The insulated outer door of an incubator needs a soft seal down each of its upright edges, to keep room air out and warmth in. A second, inner door holds the gas, so this seal need not be gas-tight.

- It is carried by a sheet lip on the door, 1 mm thick, 11 mm wide and 993 mm long.
- With the door shut, the lip's face is 10 mm from the cabinet's flat front.
- The door's latch is worked by hand, so the closing force must stay low, and the seal must allow for a millimetre of error in the door's position.
- It is replaced without tools or adhesive.
- The lip belongs to a door lining whose heater reaches 150 °C during sterilising.
- Wiping with ethanol.
- 3,000 a year.

One constant section pushed onto a straight lip calls for an extruded profile, cut to 990 mm. Silicone bears the lining's 150 °C and recovers after long closing.

The sealing side is a hollow bead 10 mm wide with a wall of only 0.8 mm. It stands 12 mm above the lip's face, so the closed door squeezes it by 2 mm, or 17 %. A millimetre of error either way still leaves contact and doesn't flatten the bead. A solid bead would need far more force for the same travel.

The holding side is a U with legs of 1.6 mm. Its slot is 0.8 mm wide for the 1 mm lip, so it grips by itself, and 8.5 mm deep, so the bead can't lever it off when the door drags. It pulls off by hand.

CAD program (CadQuery, mm):

```python
"""Long seal."""

import cadquery as cq

HEIGHT = 1020
FOOT = 20
THIN = 1
DOOR_GAP = 10
SEAL_D, SEAL_WALL, SEAL_BEAD, SEAL_SQUEEZE = 10, 1.5, 0.8, 2
SEAL_LONG = HEIGHT - FOOT - 10


def seal_section():
    """A hollow bead on a U that grips the liner's lip, whose edge is at x = 0"""
    x, y = SEAL_D / 2 - SEAL_WALL, SEAL_SQUEEZE - SEAL_D / 2  # centre of the bead
    lip = -DOOR_GAP - THIN / 2
    grip = (THIN - 0.2) / 2
    outer = SEAL_D / 2
    inner = outer - SEAL_BEAD
    bottom = lip - THIN / 2 - SEAL_WALL
    floor = lip + THIN / 2 + SEAL_WALL
    return (
        cq.Workplane("XY")
        # outside, with the slot for the lip
        .moveTo(x - outer, bottom)
        .lineTo(x + outer, bottom)
        .lineTo(x + outer, lip - grip)
        .lineTo(0, lip - grip)
        .lineTo(0, lip + grip)
        .lineTo(x + outer, lip + grip)
        .lineTo(x + outer, y)
        .threePointArc((x, y + outer), (x - outer, y))
        .close()
        # hollow of the bead
        .moveTo(x - inner, floor)
        .lineTo(x + inner, floor)
        .lineTo(x + inner, y)
        .threePointArc((x, y + inner), (x - inner, y))
        .close()
    )


length = SEAL_LONG

result = seal_section().extrude(length / 2, both=True)
```
